- Spaces the inner rings of two wheel bearings on a rover's fixed spindle.
- Bearings: 6814, 70 x 90 x 10 mm, with inner rings about 76 mm across outside. Their outer rings sit against two shoulders in the turning hub, 76 mm apart, with an 84 mm bore between.
- A plate on the spindle's end clamps both inner rings and this piece with about 24 kN. None of that force may pass through the balls.
- The hub comes off the 70 mm spindle with its bearings and this piece inside. It must slide back on without anyone reaching in.
- Runs in grease, behind a seal.
- Twelve a year.

If this piece, once clamped, were shorter than the distance between the hub's shoulders, the clamp force would go through the balls; if longer, it would push the outer rings off their shoulders. So its length is the most exact size: 76.06 mm, each end face held within ±0.02 mm. Turning from 6061-T6 tube and facing the ends gives that.

The extra 0.06 mm is what the clamp takes away. 24 kN on the 430 mm² between its ends is 56 MPa, which shortens 76 mm of aluminium (69 GPa) by 0.06 mm. A sleeve made 76 mm long would be too short by that much once clamped, and only the bearings' own end play would then keep the force off the balls. This one comes down to 76 mm; until it is clamped, the end play takes up the extra length.

The bore is 70.2 mm, to slide over the spindle. The outside is 74 mm, so it touches only the inner rings. The ends are the weakest section, because a 0.5 mm chamfer leaves a ring from 71.2 to 74 mm, or 319 mm²: 24 kN gives 75 MPa.

Off the spindle the sleeve would drop out of line. A collar in the middle, 83.5 mm across and 3 mm wide, lets it sink only 0.25 mm in the hub's bore, and the chamfers then guide the spindle in. On the spindle the sleeve can shift only 0.1 mm, so the collar does not rub on the turning hub. For this the sleeve's bore, the collar and the hub's bore must each be held within ±0.05 mm. At the ±0.3 mm of ISO 2768-m the sleeve's bore could come out at 69.9 mm, too small for the spindle, and the collar could rub.

The part in OpenSCAD (millimetres):

```openscad
// Hub sleeve. Lies between the inner rings, so that the nose plate's screws load no ball.
// The collar keeps it in line while the hub is off the spindle.

$fn = 192;

LEAD_IN = 0.5;
HUB_BEARING = [70, 90, 10];
HUB_BEARING_AT = [-66, 20];
HUB_SHIM = [74, 0.5];
SLEEVE_PLAY = 0.2;
SLEEVE_COLLAR = [83.5, 3];
HUB_SHOULDERS = [HUB_BEARING_AT[0] + HUB_BEARING[2], HUB_BEARING_AT[1]];
SLEEVE_SQUEEZE = 0.06;  // the clamp shortens the sleeve by so much, down to the distance between the hub's shoulders
SLEEVE_ENDS = [HUB_SHOULDERS[0] - SLEEVE_SQUEEZE / 2, HUB_SHOULDERS[1] + SLEEVE_SQUEEZE / 2];

module sleeve() {
    near = SLEEVE_ENDS[0];
    far = SLEEVE_ENDS[1];
    middle = (near + far) / 2;
    width = SLEEVE_COLLAR[1];
    r_bore = (HUB_BEARING[0] + SLEEVE_PLAY) / 2;
    r_barrel = HUB_SHIM[0] / 2;
    r_collar = SLEEVE_COLLAR[0] / 2;

    rotate_extrude()
        polygon([
            [r_bore + LEAD_IN, near],
            [r_barrel, near],
            [r_barrel, middle - width / 2],
            [r_collar, middle - width / 2],
            [r_collar, middle + width / 2],
            [r_barrel, middle + width / 2],
            [r_barrel, far],
            [r_bore + LEAD_IN, far],
            [r_bore, far - LEAD_IN],
            [r_bore, near + LEAD_IN]
        ]);
}

sleeve();
```
